We need the piece that stands a small gearmotor on the robot's base. Measure down from the gearhead's face. The gearhead is 32 mm across, with a 19 mm pilot 2 mm high and four M3 threads on a 26 mm circle, at 45° to the row of motors. The base's top lies 12 mm down, with matching holes; screws come up from below. A 14 mm rope drum hub hangs on the shaft from 3 to 13.5 mm down and turns in a bearing in the base, which takes the ropes' pull and centres the drive. The hub's M3 set screw sits 9 mm down and must be reached from behind with the motor in place. Torque peaks at 0.6 N m. Along the row, a step in the base rises 17 mm from the axis; across it, the base is 50 mm wide. Dry room, 28 a year.

The piece is a spacer with a hole, so I mill it from 6061 plate and anodise it black: 33 mm square and 12 mm high, which leaves 0.5 mm to the step in the base.

One 19.1 mm bore goes right through. It takes the pilot with 0.1 mm of play, because the bearing below has to centre the drive, and a tighter fit would fight it. The same bore clears the 14 mm hub by 2.5 mm all round. A small lead-in at the top guides the pilot.

Four 3.4 mm holes let the screws pass from the base into the gearhead and clamp the mount between them. At 13 mm radius the peak torque is only 46 N in all, so friction holds it.

The set screw would be walled in, so a 3 mm hole goes through the back wall, 9 mm under the top face. It runs midway between two screw holes and lets a hex key in.

The model, in build123d:

```python
"""Tall small mount. z = 0 is its underside, on the base; the gearhead's face lies at z = 12, and the back is at +y."""

import math
from build123d import *

THIN = 0.61
LEAD_IN = 0.3
SMALL_STEADY = (12, 18, 4, 19.5, 0.8)
CLEAR = {2.5: 2.9, 3: 3.4, 4: 4.5, 5: 5.5, 6: 6.6}
SMALL = dict(gear=32, can=30, flange=6, ring=24, neck=24, rear=92, end=105, pilot=19, pcd=26, screw=3, shaft=6, out=16, ratio=3.7, mount=33)
SMALL_CLAMP = dict(d=18, thick=7, screw=3, length=10, hole=CLEAR[3], sink=5.8, at=6.2, seat=3.5, saw=20, saw_at=12)  # on the rope drum; the mount doesn't use it
SMALL_CAPSTAN = dict(hub=14, bearing=SMALL_STEADY, steady=14, drum=10, rope=THIN, pitch=0.8, hand=1, bed=(0.35, 0.25), anchor=26.5, seam=32.5, drum_end=50, end=59, set=3, set_at=9, clamp=SMALL_CLAMP)
KEY_HOLE = 3
SMALL_MOUNT = 12
Y = Vector(0, 1, 0)
Z = Vector(0, 0, 1)
UP = (Align.CENTER, Align.CENTER, Align.MIN)
CUT = Mode.SUBTRACT


def polar(r, angle):
    return r * math.cos(math.radians(angle)), r * math.sin(math.radians(angle))


def ring(d, count, start, z=0):
    return [(*polar(d / 2, start + 360 * k / count), z) for k in range(count)]


def sketch(plane, corners):
    """A closed outline; a third number rounds that corner."""
    with BuildSketch(plane) as drawn:
        Polygon(*[p[:2] for p in corners], align=None)
        for r in sorted({p[2] for p in corners if len(p) > 2}):
            fillet([drawn.vertices().sort_by_distance((*p[:2], 0))[0] for p in corners if p[2:] == (r,)], r)
    return drawn.sketch


def box(x0, x1, y0, y1, r=None):
    return [(x, y, r) if r else (x, y) for x, y in ((x0, y0), (x1, y0), (x1, y1), (x0, y1))]


def pad(corners, low, high, plane=Plane.XY, mode=Mode.ADD):
    extrude(sketch(plane.offset(low), corners), high - low, dir=plane.z_dir, mode=mode)


def drill(mouths, way, d, depth, mode=CUT):
    with Locations(*[Plane(p, z_dir=way).location for p in mouths]):
        Cylinder(d / 2, depth, align=UP, mode=mode)


def seat(mouths, way, d, depth, lead=LEAD_IN):
    """A bore that fits, with its lead-in."""
    drill(mouths, way, d, depth)
    with Locations(*[Plane(p, z_dir=way).location for p in mouths]):
        Cone(d / 2 + lead, d / 2, lead, align=UP, mode=CUT)


size = SMALL
c = SMALL_CAPSTAN
height = SMALL_MOUNT

half = size["mount"] / 2
with BuildPart() as mount:
    pad(box(-half, half, -half, half, 4), 0, height)
    seat([(0, 0, height)], -Z, size["pilot"] + 0.1, height)  # the gearhead's pilot
    drill(ring(size["pcd"], 4, 45), Z, CLEAR[size["screw"]], height)
    if c["set_at"] < height:
        drill([(0, 0, height - c["set_at"])], Y, KEY_HOLE, half)

result = mount.part
```
